The sheet cladding of an alternator needs a firm line of fixing points along each side of its round, welded steel frame. Measured from the front end of the frame's barrel, which has a radius of 207.4 mm and is 397 mm long, M8 bolts come in at 77, 192, 333 and 472 mm, 8 mm above the shaft axis; they clamp two 1.52 mm sheets, whose inner face stands 236 mm from the shaft's middle plane, and the cladding leaves room from 18 to 524 mm. Each side carries about 10 kg of sheet and terminal box through handling jolts of 2 g and constant engine vibration, and 800 parts are needed a year.

Four threads in line, at one distance from the shaft, call for a single solid bar welded to the barrel's flank. S235 welds well to the frame; the bar is sawn from stock flat, drilled and tapped, then coated with the frame.

- **Depth, 28.575 mm:** this stock size fills the 236 - 207.4 = 28.6 mm between barrel and cladding, so no packing is needed. It also takes blind M8 threads 20 mm deep, with 2.6 mm left behind the drill's point.
- **Height, 15.875 mm:** 3.9 mm of steel remains above and below each thread.
- **Length, 468 mm:** the bar runs from 28 to 496 mm, past the barrel's end, because the last bolt sits 75 mm beyond it. If that bolt took the whole jolt, 10 x 2 x 9.81 = 196 N, the bar would see 196 x 75 / (28.575 x 15.875² / 6) = 12 MPa.

The model, in build123d:

```python
"""Side bar. x = 0 lies 236 mm before the front end of the frame's barrel, y = 0 in the shaft's middle plane, and z = 0 at the bar's mid-height, 8 mm above the shaft axis."""

from math import radians, sin, tan
from build123d import *

BOX_X = (330, 762)
BAR_Y = 236
CLAD_X = 254
SIDE_BOLT_XS = (313, 428, 569, 708)
X, Y, Z = Vector(1, 0, 0), Vector(0, 1, 0), Vector(0, 0, 1)
WAYS = {"x": X, "y": Y, "z": Z}


def across(axis, at):
    return {"x": Plane.YZ.offset(at), "y": Plane.XZ.offset(-at), "z": Plane.XY.offset(at)}[axis]


def both(half):
    return -half, half


def blended(points, radii, close=False):
    """A line through points, with a tangent arc at each corner that has a radius."""
    points, spans = [Vector(p) for p in points], []
    for k, (p, r) in enumerate(zip(points, radii)):
        if r and (close or 0 < k < len(points) - 1):
            a, b = (points[k - 1] - p).normalized(), (points[(k + 1) % len(points)] - p).normalized()
            half = radians(a.get_angle(b)) / 2
            spans.append((p + a * (r / tan(half)), p + (a + b).normalized() * (r / sin(half) - r), p + b * (r / tan(half))))
        else:
            spans.append((p,))
    edges = []
    for k, span in enumerate(spans):
        if len(span) == 3:
            edges.append(Edge.make_three_point_arc(*span))
        onward = spans[(k + 1) % len(spans)][0]
        if (close or k < len(spans) - 1) and (onward - span[-1]).length > 1e-6:
            edges.append(Edge.make_line(span[-1], onward))
    return Wire(edges)


def outline(*points):
    """A sketch from corners (u, v) or (u, v, radius)."""
    return Sketch([Face(blended([p[:2] for p in points], [p[2] if len(p) > 2 else 0 for p in points], close=True))])


def symmetric(*points):
    """An outline from its half at positive u."""
    return outline(*points, *[(-p[0], *p[1:]) for p in reversed(points)])


def repeated(sketch, places):
    return Sketch([place * face for face in sketch.faces() for place in places])


def at_centres(sketch, centres):
    return repeated(sketch, [Pos(*centre) for centre in centres])


def rects(width, height, centres=((0, 0),), r=0):
    return at_centres(symmetric((width / 2, -height / 2, r), (width / 2, height / 2, r)), centres)


def rect(us, vs, r=0):
    return rects(abs(us[1] - us[0]), abs(vs[1] - vs[0]), [(sum(us) / 2, sum(vs) / 2)], r)


def pad(axis, span, sketch, mode=Mode.ADD):
    """Extrudes a sketch over a span of an axis, or of a plane's normal."""
    low, high = sorted(span)
    plane, way = (axis.offset(low), axis.z_dir) if isinstance(axis, Plane) else (across(axis, low), WAYS[axis])
    return extrude(plane * sketch, high - low, dir=way, mode=mode)


def turn(axis, profile, centre=(0, 0), mode=Mode.ADD):
    """Revolves a closed profile of (radius, place along the axis[, corner radius])."""
    origin, radial = across(axis, 0).from_local_coords(centre), across(axis, 0).x_dir
    plane = Plane(origin, x_dir=radial, z_dir=radial.cross(WAYS[axis]))
    revolve(plane * outline(*profile), Axis(origin, WAYS[axis]), mode=mode)


def stepped(start, *steps, bore=0):
    """The profile of a shaft from steps of (diameter, end)."""
    profile, at = [(bore / 2, start)], start
    for d, end in steps:
        profile, at = [*profile, (d / 2, at), (d / 2, end)], end
    return [*profile, (bore / 2, at)]


SIDE_BAR_X, SIDE_BAR_W, SIDE_BAR_H, SIDE_BAR_THREAD = (CLAD_X + 10, BOX_X[1] - 30), 28.575, 15.875, 20

with BuildPart() as p:
    pad("x", SIDE_BAR_X, rect((BAR_Y - SIDE_BAR_W, BAR_Y), both(SIDE_BAR_H / 2)))
    for x in SIDE_BOLT_XS:
        turn("y", [(0, BAR_Y - SIDE_BAR_THREAD - 6), *stepped(BAR_Y - SIDE_BAR_THREAD - 4, (6.8, BAR_Y - SIDE_BAR_THREAD), (8, BAR_Y))[1:]], (x, 0), Mode.SUBTRACT)

result = p.part
```
